This part holds a rover's airless rubber tyre and joins it to a flat wheel disc. The tyre is 310 mm across; its bead is 34 mm wide with a free bore of 198 mm, and it has to be stretched onto a 203 mm seat and kept from walking off sideways. The disc is 195.8 mm in diameter and 5 mm thick, with five M4 clearance holes on a 185 mm circle, and is open inside 174 mm. Its mating face lies 3 mm to one side of the tyre's middle, and its screws come from the other face. The wheel sees 600 N from a kerb and 30 N m of drive torque, on wet grass. We need three a year.

With only three to make, I turn the rim from thick 6061 tube; a spun or cast rim would need tooling.

The seat is 203 mm in diameter and 34 mm wide between two flanges, each 3 mm thick and 4 mm high. They hold the bead sideways, yet the tyre still stretches over their 211 mm when it is fitted. A 197 mm bore leaves 3 mm of wall under the seat and lets the disc slide in.

The disc needs something to bolt to, so a lip 6 mm thick stands inward to 174 mm, with its face 3 mm from the middle. It stops where the disc's openings begin. The five M4 holes are tapped through the lip in a jig, so no nuts are needed inside the wheel. At 30 N m the screws share 30 / 0.0925 = 324 N.

The model, in FreeCAD:

```python
"""Rim."""

import math
import FreeCAD as App
import Part
from FreeCAD import Vector


def sin(a):
    return math.sin(math.radians(a))


def cos(a):
    return math.cos(math.radians(a))


def ring(r, count, start=0):
    return [(r * cos(start + 360 * k / count), r * sin(start + 360 * k / count)) for k in range(count)]


HUB_SCREWS = 5
BEAD_D, RIM_D, RIM_W, RIM_FLANGE, RIM_BORE, RIM_LIP_D = 203, 211, 40, 3, 197, 174
RIM_LIP = (3, 9)  # along the axle from the wheel's middle
RIM_PCD = 185


def section(points):
    """Half the section of a turned piece, from (diameter, z) points."""
    corners = [Vector(d / 2, 0, z) for d, z in points]
    return Part.Face(Part.makePolygon(corners + corners[:1]))


half, (lip0, lip1) = RIM_W / 2, RIM_LIP
profile = section([(RIM_BORE + 1, -half), (RIM_D, -half), (RIM_D, RIM_FLANGE - half), (BEAD_D, RIM_FLANGE - half), (BEAD_D, half - RIM_FLANGE), (RIM_D, half - RIM_FLANGE), (RIM_D, half),
                   (RIM_BORE + 1, half), (RIM_BORE, half - 0.5), (RIM_BORE, lip1), (RIM_LIP_D, lip1), (RIM_LIP_D, lip0), (RIM_BORE, lip0), (RIM_BORE, 0.5 - half)])
rim = profile.revolve(Vector(0, 0, 0), Vector(0, 0, 1), 360)
holes = [Part.makeCylinder(4 / 2, lip1 - lip0, Vector(x, y, lip0)) for x, y in ring(RIM_PCD / 2, HUB_SCREWS)]
rim = rim.cut(holes)

result = rim
Part.show(result)
```
